This is the right-hand wall of the open tub that forms the chassis of an outdoor patrol robot. Measured from the suspension shaft's axis, the tub's floor pan has its underside 126 mm below and its end walls 293 mm behind and 250 mm ahead; the pan's edges meet this wall's inner face. The deck rests 62 mm above the axis and takes three M5 screws, at -255, -20 and 205 mm, 15 mm inside the wall's outer face. The shaft's flange has a 32 mm spigot and four M5 screws on a 50 mm circle, and brings 2,200 N in a hard bump on this side. A rail for the rear housing bolts on with two M8 at -276 and -246 mm, 18 mm up. Two 20 mm carrying bars pass at -180 and 230 mm, 39 mm up, with 245 N on each hole. The tub gets wet and drains; 50 are needed a year.

The wall has to join the pan, carry the shaft and offer the deck a seat. One bent sheet does all three: 3 mm 5052, which bends and welds well, laser-cut and welded along the pan's edges, then powder-coated together with it.

The top is folded inwards into a 23 mm lip. It stiffens the long edge and holds the clinch nuts for the deck's screws. The lip and its bend are cut away for 8 mm at each end, to clear the pan's end walls.

The shaft's spigot sits in a 32.3 mm hole. In a bump it presses with 2,200 N / (32 × 3 mm) = 23 MPa, so the sheet needs no doubler there. The carrying bars get 21 mm holes, loaded to about 4 MPa. The edges are broken after cutting, because hands reach in here. Two more holes take clinch nuts as spare M5 threads.

The part in build123d (millimetres):

```python
"""Tub side right. X runs forward from the shaft's axis, Y to the left from the tub's middle, and Z up from the ground, so that the shaft's axis lies at Z = 294."""

from build123d import *

CLEAR = {3: 3.4, 4: 4.5, 5: 5.5, 6: 6.6, 8: 9.0}  # ISO 273 medium
CLINCH = {3: (4.2, 6.3, 1.5), 4: (5.4, 7.9, 2.0), 5: (6.4, 8.7, 2.0), 6: (8.7, 11.0, 4.0)}  # hole, body, height
SIDES = (-1, 1)  # right, left
PIVOT_Z = 294
TUB_REAR, TUB_FRONT, TUB_HALF, BELLY_Z, DECK_Z, SHEET = -293, 250, 105, 168, 356, 3
TUB_LIP = 23
SHAFT_PCD = 50
DECK_SCREWS = [(x, s * (TUB_HALF - 15)) for x in (-255, -20, 205) for s in SIDES]
LIFT_HOLES, LIFT_D = ((-180, 333), (230, 333)), 21  # for two carrying bars
TUB_PLUGS = ((-194, 311), (197, 311))  # spare threads, plugged by screws
CARRIER_Z = 302
CARRIER_H = 20
CARRIER_BOLTS = (-276, -246)
DOWN = (Align.CENTER, Align.CENTER, Align.MAX)
X, Y, Z = Vector(1, 0, 0), Vector(0, 1, 0), Vector(0, 0, 1)
CUT = Mode.SUBTRACT


def at(point, way=Z, across=None):
    """A place whose Z points along way."""
    return Location(Plane(Vector(point), x_dir=across, z_dir=way))


def ring(d, count, z=0, start=0):
    return [Pos(Vector(d / 2, 0, z).rotate(Axis.Z, start + 360 * k / count)) for k in range(count)]


def block(x, y, z, mode=Mode.ADD):
    with Locations((sum(x) / 2, sum(y) / 2, sum(z) / 2)):
        Box(abs(x[1] - x[0]), abs(y[1] - y[0]), abs(z[1] - z[0]), mode=mode)


def holes(places, d, depth):
    """Holes from each place down its Z."""
    with Locations(*places):
        Cylinder(d / 2, depth, align=DOWN, mode=CUT)


def strip(plane, points, t, r):
    """Section of bent sheet: one face runs through the points, the metal lies to its left, r is the inside radius."""
    face = [Vector(p) for p in points]
    left = [Z.cross(b - a).normalized() for a, b in zip(face, face[1:])]
    back = [p + (a + b) * (t / (1 + a.dot(b))) for p, a, b in zip(face, left[:1] + left, left + left[-1:])]
    with BuildSketch(plane) as shape:
        Polygon(*face, *back[::-1], align=None)
        for k in range(1, len(face) - 1):
            inner, outer = (back[k], face[k]) if left[k - 1].cross(left[k]).Z > 0 else (face[k], back[k])
            fillet(shape.vertices().sort_by_distance(inner)[0], r)
            fillet(shape.vertices().sort_by_distance(outer)[0], r + t)
    return shape.sketch


def make_tub_side_left():
    with BuildPart() as side:
        extrude(strip(Plane.YZ.offset(TUB_REAR), [(TUB_HALF, BELLY_Z), (TUB_HALF, DECK_Z), (TUB_HALF - TUB_LIP, DECK_Z)], SHEET, SHEET), TUB_FRONT - TUB_REAR)
        for x in ((TUB_REAR, TUB_REAR + 8), (TUB_FRONT - 8, TUB_FRONT)):
            block(x, (0, TUB_HALF), (DECK_Z - 9, DECK_Z), CUT)
        shaft = at((0, TUB_HALF, PIVOT_Z), Y, X)
        holes([shaft], 32.3, SHEET)
        holes([shaft * p for p in ring(SHAFT_PCD, 4, 0, 45)], CLEAR[5], SHEET)
        holes([at((x, TUB_HALF, CARRIER_Z + CARRIER_H / 2), Y) for x in CARRIER_BOLTS], CLEAR[8], SHEET)
        holes([at((x, TUB_HALF, z), Y) for x, z in LIFT_HOLES], LIFT_D, SHEET)
        holes([at((x, TUB_HALF, z), Y) for x, z in TUB_PLUGS], CLINCH[5][0], SHEET)
        holes([(x, y, DECK_Z) for x, y in DECK_SCREWS if y > 0], CLINCH[5][0], SHEET)
    return side.part


result = mirror(make_tub_side_left(), Plane.XZ)
```
